An ion source's body lifts out of its vacuum chamber for cleaning. This part stays behind and feeds it. R is the radius from the beam axis, in mm.

- Bracket below: four 1/4-20 bolts, R45, at 0°, 90°, 180°, 270°. Underside flat.
- Body above: flat 140 mm face, 4 mm gas hole at R25, 315°. Loss below 1 sccm, no seal to renew. A 16 mm well over each live contact, vented through this part.
- Two 10-32 screws, R57, 135° and 315°, enter 5 mm and pull 330 N each.
- Three 6 mm dowels, 30 mm proud: R46, 75°, 195°, 330°.
- Three live contacts: R57, 45° and 225°; R35, 135°. Their paired insulators have 7.6 mm necks, 1.1 mm long, and must float 0.8 mm each way.
- Gas supply: 1/8 NPT, from below.
- Leads, three of 4.6 mm (one earth) and one of 3.5 mm, leave at 112.5°. A 3 mm bar squeezes them 0.4 mm, under a 1.5 mm cover.
- 150 a year.

The gas joint opens at every cleaning and has no seal to renew, so two flat metal faces must hold the gas. Round the 8.75 mm bore, a land 20 mm across gives (20 − 8.75) / 2 = 5.6 mm of sealing width. A moat 1 mm deep surrounds it, and a 3 mm hole drains it into the lead room below.

Stainless steel 304 stands vacuum and oxygen uncoated. The 12.5 mm disc is turned, then milled and drilled. The lead rooms, 9 mm deep, open downward, so the cable is laid in and not threaded through.

Each contact sits in a 2 mm web with a 9.2 mm hole, which gives (9.2 − 7.6) / 2 = 0.8 mm of float. The two necks meet at 2.2 mm, so tightening can't clamp them to the web.

The lead grooves leave 4.2 mm above the bar for a 4.6 mm lead. The bar then stops on metal. Tapped holes go through, so they have no blind ends to trap air.

CAD program (FreeCAD, mm):

```python
"""Socket. Stays in the chamber. Its flat face, clamped to the body's, is the gas joint; a moat round the port drains what seeps out."""

import FreeCAD as App
import Part
from FreeCAD import Vector
from math import cos, radians, sin, tan

NO4_D = 2.84
NO10_D = 4.83
MOUNT_D = 6.35
PORT_D, PORT_DRILL = 10.1, 8.75  # the pipe tap's 1:16 taper is taken at its mean size
EDGE = 0.4  # broken edges
DOWEL_D = 6
DOWEL_PRESS = 0.025
ROD_R = 57
TIE_ANGLES, CATHODE_ANGLES, KNOB_ANGLES = (0, 180), (45, 225), (315, 135)
ANODE_PIN_R, ANODE_PIN_ANGLE = 35, 135
GAS_R, GAS_ANGLE, EARTH_R, EARTH_ANGLE = 25, 315, 30, 0
DOWEL_R, DOWEL_ANGLES = 46, (75, 195, 330)  # uneven, so that a body turned wrongly stands on the tips, clear of the contacts
MOUNT_PCD, MOUNT_ANGLES = 90, (0, 90, 180, 270)
DIA = 140
SOCKET_T = 12.5
POLE_RIM = 3.5
NOTCH_DEPTH, NOTCH_ANGLE = 0.8, KNOB_ANGLES[0]
WELL_D = 16
FLOAT_WEB, FLOAT_HOLE = 2, 9.2  # each contact's two insulators meet neck to neck in this hole and float 0.8 each way
LUG_ROOM = 12
LEAD_WAY_W = 8
LEAD_WAY_Z = 9
LEAD_ROOM_D = 30
EARTH_SEAT_W, EARTH_SEAT_L, EARTH_Z = 12, 10, 7
COVER_D = 134
COVER_T = 1.5
COVER_PLAY = 0.5
PORT_THREAD, LAND_D, MOAT_D, MOAT_DEPTH, DRAIN_D = 8.5, 20, 30, 1, 3
HEAVY, LIGHT = (4.6, 5), (3.5, 4)  # AWG10 and AWG14: wire diameter, groove width
LEADS = {"fil1": (HEAVY, -9),  # gauge, lane
         "fil2": (HEAVY, 3),
         "anode": (LIGHT, 9),
         "earth": (HEAVY, -3)}
CABLE_ANGLE = 112.5
LEAD_ROOM, ROOM_CORNER = [(56, -12), (56, 12), (49, 12), (37, 31), (4, 31), (4, -14), (13, -35), (27, -12)], 4.5
OUTLET = [(80, -12), (80, 12), (62, 12), (62, -12)]
RETAINER_R, RETAINER_SPAN, RETAINER_W, RETAINER_T, SQUEEZE, GROOVE_L = 59, 30, 9.5, 3, 0.4, 16
RETAINER_TOP = COVER_T + RETAINER_T
ORIGIN, UP = Vector(0, 0, 0), Vector(0, 0, 1)


def spots(r, *angles):
    return [Vector(r * cos(radians(a)), r * sin(radians(a)), 0) for a in angles]


def beside_contacts(inward):
    return spots(ROD_R - inward, *CATHODE_ANGLES) + spots(ANODE_PIN_R - inward, ANODE_PIN_ANGLE)


def on_cable(*places):
    turn = App.Rotation(UP, CABLE_ANGLE)
    return [turn.multVec(Vector(x, y, 0)) for x, y in places]


def groove_top(wire_d):
    return RETAINER_TOP + wire_d - SQUEEZE


CONTACTS, LUG_ENDS = beside_contacts(0), beside_contacts(LUG_ROOM)
GAS, EARTH = spots(GAS_R, GAS_ANGLE), spots(EARTH_R, EARTH_ANGLE)
DRAINS = spots(GAS_R - (LAND_D + MOAT_D) / 4, GAS_ANGLE) + beside_contacts(WELL_D / 2)
DOWELS, MOUNTS, COVER_SCREWS = spots(DOWEL_R, *DOWEL_ANGLES), spots(MOUNT_PCD / 2, *MOUNT_ANGLES), spots(ROD_R, *TIE_ANGLES)
WAY_ENDS = LUG_ENDS[:2] + spots(EARTH_R - EARTH_SEAT_L, EARTH_ANGLE)
RETAINER_HOLES = spots(RETAINER_SPAN / 2, 90, 270)
RETAINER_SCREWS = on_cable(*[(RETAINER_R, p.y) for p in RETAINER_HOLES])


def discs(d, z0, z1, at=(ORIGIN,)):
    return [Part.makeCylinder(d / 2, z1 - z0, p + Vector(0, 0, z0)) for p in at]


def notch(height):
    """The index mark: a 90 degree vee down the rim."""
    vee = Part.makeBox(POLE_RIM, POLE_RIM, height)
    vee.Placement = App.Placement(spots(DIA / 2 - NOTCH_DEPTH, NOTCH_ANGLE)[0], App.Rotation(UP, NOTCH_ANGLE - 45))
    return vee


def channel(inner, outer, top, depth, at):
    ring = discs(outer, top - depth, top, [at])[0]
    return ring.cut(discs(inner, top - depth, top, [at])[0])


def slot(a, b, width, run):
    """A slot with its end arcs centred on a and b, extruded along run."""
    along = (b - a).normalize() * (width / 2)
    side = along.cross(run).normalize() * (width / 2)
    outline = Part.Wire([
        Part.LineSegment(a + side, b + side).toShape(),
        Part.Arc(b + side, b + along, b - side).toShape(),
        Part.LineSegment(b - side, a - side).toShape(),
        Part.Arc(a - side, a - along, a + side).toShape(),
    ])
    return Part.Face(outline).extrude(run)


def rounded_prism(corners, radius, height):
    """A polygon with rounded corners, extruded upwards."""
    arcs = []
    for i, corner in enumerate(corners):
        back = (corners[i - 1] - corner).normalize()
        ahead = (corners[(i + 1) % len(corners)] - corner).normalize()
        half = back.getAngle(ahead) / 2
        middle = (back + ahead).normalize() * (radius / sin(half) - radius)
        reach = radius / tan(half)
        arcs.append((corner + back * reach, corner + middle, corner + ahead * reach))
    outline = []
    for i, arc in enumerate(arcs):
        outline.append(Part.LineSegment(arcs[i - 1][2], arc[0]).toShape())
        outline.append(Part.Arc(*arc).toShape())
    return Part.Face(Part.Wire(outline)).extrude(Vector(0, 0, height))


socket = Part.makeCylinder(DIA / 2, SOCKET_T)
socket = socket.makeChamfer(EDGE, [e for e in socket.Edges if isinstance(e.Curve, Part.Circle)])
socket = socket.cut(notch(SOCKET_T))
socket = socket.cut(discs(COVER_D + COVER_PLAY, 0, COVER_T))
socket = socket.cut(discs(LEAD_ROOM_D, 0, LEAD_WAY_Z))
socket = socket.cut(discs(FLOAT_HOLE, 0, SOCKET_T, CONTACTS))

# room for a ring lug beside each terminal
for terminal, end in zip(CONTACTS, LUG_ENDS):
    socket = socket.cut(slot(terminal, end, WELL_D, UP * (SOCKET_T - FLOAT_WEB)))

# ways for the filament and earth leads, to the middle
for end in WAY_ENDS:
    socket = socket.cut(slot(ORIGIN, end, LEAD_WAY_W, UP * LEAD_WAY_Z))

# room for the bends that let the contacts float, with no lead across another, and the outlet in the rim
for corners in (LEAD_ROOM, OUTLET):
    socket = socket.cut(rounded_prism(on_cable(*corners), ROOM_CORNER, LEAD_WAY_Z))

# the earth lug's seat
socket = socket.cut(slot(ORIGIN, EARTH[0], EARTH_SEAT_W, UP * EARTH_Z))

# the cable retainer's seat
socket = socket.cut(slot(RETAINER_SCREWS[1], RETAINER_SCREWS[0], RETAINER_W + COVER_PLAY, UP * RETAINER_TOP))

# a groove a lead; its ends are rounded by hand
for (wire_d, groove_w), lane in LEADS.values():
    start = Vector(RETAINER_R - GROOVE_L / 2, lane, 0)
    groove = slot(start, start + UP * (groove_top(wire_d) - groove_w / 2), groove_w, Vector(GROOVE_L, 0, 0))
    socket = socket.cut(groove.rotated(ORIGIN, UP, CABLE_ANGLE))

socket = socket.cut(discs(NO10_D, 0, SOCKET_T, spots(ROD_R, *KNOB_ANGLES)))
socket = socket.cut(discs(NO10_D, 0, SOCKET_T, EARTH))  # 10-32 UNF, for the earth wire's screw
socket = socket.cut(discs(MOUNT_D, 0, SOCKET_T, MOUNTS))  # 1/4-20 UNC, for the chamber's bracket
socket = socket.cut(discs(PORT_D, 0, COVER_T + PORT_THREAD, GAS))  # 1/8 NPT, for the feed tube's connector
socket = socket.cut(discs(PORT_DRILL, 0, SOCKET_T, GAS))
socket = socket.cut(channel(LAND_D, MOAT_D, SOCKET_T, MOAT_DEPTH, GAS[0]))
socket = socket.cut(discs(DRAIN_D, 0, SOCKET_T, DRAINS))  # vent the moat and the body's three wells
socket = socket.cut(discs(NO4_D, 0, SOCKET_T, COVER_SCREWS + RETAINER_SCREWS))
socket = socket.cut(discs(DOWEL_D - DOWEL_PRESS, 0, SOCKET_T, DOWELS))

result = socket.removeSplitter()
Part.show(result)
```
